Each wheel of a small robot is driven by a gearmotor that lies on a flat deck and reaches into the hollow wheel hub. This part holds the motor down. Distances run inward from the gearbox's front face, heights from the deck.

- Motor: axis 5 mm high. Gearbox 12 x 10 mm and 9 mm long, with open gears between 0.8 mm plates whose front faces lie at 0, 3.8 and 8.2 mm. The gears reach up to 7.6 mm high; the upper of two 1.8 mm pillars between the plates stands 4.6 mm beside the axis, its middle 8.7 mm high. Behind it is a 13.5 mm can, 12 mm round with flats 10 mm apart.
- Deck: ends 11.9 mm in. M2 screws come up from below at 15.6 mm, 10.2 mm either side of the axis.
- Hub: a 20 mm bore turns round the gearbox, from 10.3 mm outward.
- Loads: 0.06 N m stall torque; 60 N inward in a side collision; 50 N up from the wheel, at 0 mm.
- Pupils fit it with a screwdriver.
- 2,000 a year, cheaply.

The deck ends before the gearbox begins, so the bracket must clamp the can and still catch the gearbox. A saddle over the can carries two ears for the screws; the wheel's upward push puts 50 x 22.5 / 6.9 / 2 = 82 N on each. Hexagon pockets in the ears keep the nuts from turning.

From the saddle a hood runs on into the hub. Its foot corners reach 9.3 mm from the axis, which leaves 0.7 mm to the bore. Inside, a shoulder stands behind the gearbox's rear plate and three small keys in front of it, with 0.1 mm of play each way. In a side collision the plate's two upper corners press on about 7 mm² of shoulder, roughly 9 MPa.

This shape, at 2,000 a year, suits injection moulding in ABS from a small mould. It is open at the foot, with 1 degree of draft. The ears seat flat on the deck, and two ribs crush by 0.05 mm on the can, which takes up its tolerance.

The part in build123d (millimetres):

```python
"""Motor bracket. The motor's axis is y, with the wheel toward +y.

y = 0 is at the screws, 15.6 mm in from the gearbox's front face; z = 0 is the motor's axis, 5 mm above the deck.
Only MOTOR_FACE_Y and BRACKET_Y run from the robot's middle.
"""

import math
from build123d import *

M2_HOLE = 2.2
M2_NUT_AF = 4
MOTOR_D, MOTOR_FLATS, CAN_CORNER_R = 12, 10, 1.2
GEARBOX_L = 9
GEAR_PLATE_T, GEAR_PLATE_R, GEAR_PLATES_Z = 0.8, 0.8, (0, -3.8, -8.2)
MOTOR_FACE_Y = 37.9
BOTTOM_TOP = -MOTOR_FLATS / 2
LEAD_IN = 0.3
BRACKET_W, BRACKET_Y, BRACKET_HEEL, BRACKET_WALL, BRACKET_R, DRAFT = 15.6, 22.3, -6.8, 1.6, 5, 1
EAR_X, EAR_R, EAR_H, EAR_FLOOR, EAR_ROOT_R = 10.2, 3.6, 4, 2.2, 0.5
HOOD_R, KEYS, KEY_PITCH, KEY_W, KEY_H, KEY_PLAY = 3, 3, 2.7, 1, 1.5, 0.1
SHOULDER_AT = MOTOR_FACE_Y - GEARBOX_L - KEY_PLAY - BRACKET_Y
KEY_AT = SHOULDER_AT + GEAR_PLATE_T + 2 * KEY_PLAY
HOOD_END = MOTOR_FACE_Y + GEAR_PLATES_Z[1] - GEAR_PLATE_T - KEY_PLAY - BRACKET_Y
RIB_X, RIB_D, RIB_CRUSH, TUNNEL_PLAY = 2, 0.8, 0.05, 0.1  # the ears seat on the deck, and two crush ribs bear on the can


def row(count, pitch):
    """Places of a row of keys or ears along x, about its middle."""
    return [((k - (count - 1) / 2) * pitch, 0) for k in range(count)]


def motor_section(inset=0):
    """The flatted round of the motor can."""
    with BuildSketch() as section:
        Circle(MOTOR_D / 2 - inset)
        Rectangle(2 * MOTOR_D, MOTOR_FLATS - 2 * inset, mode=Mode.INTERSECT)
        fillet([v for v in section.vertices() if abs(v.Y) > 1], CAN_CORNER_R - inset)
    return section.sketch


def bracket_blank():
    """The bracket's outside: saddle, hood and ears."""
    foot, high = (Align.CENTER, Align.MIN), MOTOR_FLATS + TUNNEL_PLAY + BRACKET_WALL
    with BuildPart() as blank:
        for start, radius in ((BRACKET_HEEL, BRACKET_R), (SHOULDER_AT - BRACKET_WALL, HOOD_R)):
            with BuildSketch(Plane.XZ.offset(-start)) as section:
                with Locations((0, BOTTOM_TOP)):
                    Trapezoid(BRACKET_W, high, 90 - DRAFT, align=foot)
                fillet(section.vertices().group_by(Axis.Y)[-1], radius)
            extrude(amount=start - HOOD_END)
        with BuildSketch(Plane.YZ):
            with Locations((BRACKET_HEEL, BOTTOM_TOP)):
                Trapezoid(HOOD_END - BRACKET_HEEL, high + 1, 90 - DRAFT, align=Align.MIN)
        extrude(amount=BRACKET_W, both=True, mode=Mode.INTERSECT)
        with BuildSketch(Plane.XY.offset(BOTTOM_TOP)):
            SlotCenterToCenter(2 * EAR_X, 2 * EAR_R)
        extrude(amount=EAR_H, taper=DRAFT)
        roots = [e for e in blank.edges().filter_by(Axis.Y) if abs(e.center().Z - BOTTOM_TOP - EAR_H) < 0.01]
        fillet(roots, EAR_ROOT_R)
    return blank.part


def bracket_tunnel():
    """The room for the can and, from the shoulder on, for the gearbox; the keys and the crush ribs hang into it."""
    can, lean, roof = motor_section(-TUNNEL_PLAY), math.radians(DRAFT), MOTOR_FLATS / 2 + TUNNEL_PLAY
    flank, touch = (MOTOR_D / 2 + TUNNEL_PLAY) * math.cos(lean), (MOTOR_D / 2 + TUNNEL_PLAY) * math.sin(lean)
    foot = flank + (touch - BOTTOM_TOP) * math.tan(lean)
    with BuildPart() as tunnel:
        with BuildSketch(Plane.XZ.offset(-SHOULDER_AT)):
            add(can)
            split(bisect_by=Plane.XZ.offset(-touch), keep=Keep.BOTTOM)
            Polygon((-foot, BOTTOM_TOP), (foot, BOTTOM_TOP), (flank, touch), (-flank, touch), align=None)
            with Locations(*[(x, MOTOR_FLATS / 2 - RIB_CRUSH + RIB_D / 2) for x in (-RIB_X, RIB_X)]):
                Circle(RIB_D / 2, mode=Mode.SUBTRACT)
        extrude(amount=SHOULDER_AT - BRACKET_HEEL)
        with BuildSketch(Plane.XZ.offset(-SHOULDER_AT)) as section:
            with Locations((0, BOTTOM_TOP)):
                Trapezoid(2 * foot + TUNNEL_PLAY, roof - BOTTOM_TOP, 90 - DRAFT, align=(Align.CENTER, Align.MIN))
            fillet(section.vertices().group_by(Axis.Y)[-1], GEAR_PLATE_R)
        extrude(amount=SHOULDER_AT - HOOD_END)
        with BuildPart(mode=Mode.SUBTRACT) as keys:
            with Locations(*[(x, KEY_AT, roof) for x, _ in row(KEYS, KEY_PITCH)]):
                Box(KEY_W, HOOD_END, KEY_H + TUNNEL_PLAY, align=(Align.CENTER, Align.MIN, Align.MAX))
            chamfer(keys.edges().group_by(Axis.Z)[0].filter_by(Axis.X), LEAD_IN)
    return tunnel.part


blank, tunnel, ears = bracket_blank(), bracket_tunnel(), row(2, 2 * EAR_X)
with BuildPart() as bracket:
    add(blank)
    add(tunnel, mode=Mode.SUBTRACT)
    with BuildSketch(Plane.XY.offset(BOTTOM_TOP + EAR_FLOOR)):
        with Locations(*ears):
            RegularPolygon(M2_NUT_AF / 2 + 0.05, 6, major_radius=False, rotation=30)
    extrude(amount=EAR_H - EAR_FLOOR, taper=-DRAFT, mode=Mode.SUBTRACT)
    with Locations(*ears):
        Hole(M2_HOLE / 2)

result = bracket.part
```
